Under a robot arm, two level steel plates must be held 107 mm apart by a column. Both are centred on one axis.

The upper plate is 232 mm square. Four M16 holes on a 180 mm square are tapped right through it, and the space under them must stay free. The lower plate is bolted down by four M12 screws on a 284 mm square, with 24 mm washers that a key has to reach from above. Both plates have a central opening, 120 mm above and 160 mm below, and the way between them must stay open.

The arm weighs 86 kg loaded. Its shoulder axis lies 562 mm above the column and 150 mm to one side of the column's axis, and is driven with up to 610 N m. With the arm's thrust and weight, that tilts the column with up to about 1,450 N m. The arm's waist twists it with up to 660 N m. We make 150 of these a year for dry halls.

Standard box section does the whole job with two saw cuts. S235 suits the welds at both ends, and the piece is powder-coated with the finished weldment.

The section is 220 x 220 x 8 mm. Outside, it leaves a 6 mm ledge on the 232 mm plate for a fillet weld, and 38 mm between its corners and the washers below. Inside, it is 204 mm wide. An M16 hole reaches 90 + 8 = 98 mm from the axis, so it clears the wall by 4 mm. The openings in the plates stay joined.

Strength doesn't decide the size. With the arm's moving mass taken at its elbow, 575 mm from the shoulder, 610 N m thrusts with 610 / 0.575 = 1,060 N. That acts 562 + 107 = 669 mm above the column's lower end and adds 710 N m. The weight of 86 kg, taken at 150 mm, adds 127 N m, which makes about 1,450 N m in all. The arm turns about its waist, so the tilt also comes over the tube's corners, which lie 151 mm from the axis. That way the section modulus is about 329,000 mm³ with the rounded corners, so this gives 4.4 MPa. The wide section does make the short column very stiff, which the arm's accuracy needs. The length is 107 mm, sawn square at both ends.

CAD program (CadQuery, mm):

```python
"""Riser tube."""

import cadquery as cq

J1 = cq.Vector(682, 998, 710)  # the middle of the arm's foot, on top of the upper plate; z is its height above the floor
PEDESTAL_HIGH = 570
PEDESTAL_PLATE = 15
RISER_TUBE = 220
RISER_PLATE = 18


def box_section(wide, high, wall, long):
    outer = cq.Workplane("XY").rect(wide, high).extrude(long).edges("|Z").fillet(1.5 * wall)
    inner = cq.Workplane("XY").rect(wide - 2 * wall, high - 2 * wall).extrude(long).edges("|Z").fillet(0.5 * wall)
    return outer.cut(inner)


RISER_WALL = 8
RISER_LONG = J1.z - PEDESTAL_HIGH - PEDESTAL_PLATE - RISER_PLATE

result = box_section(RISER_TUBE, RISER_TUBE, RISER_WALL, RISER_LONG)
```
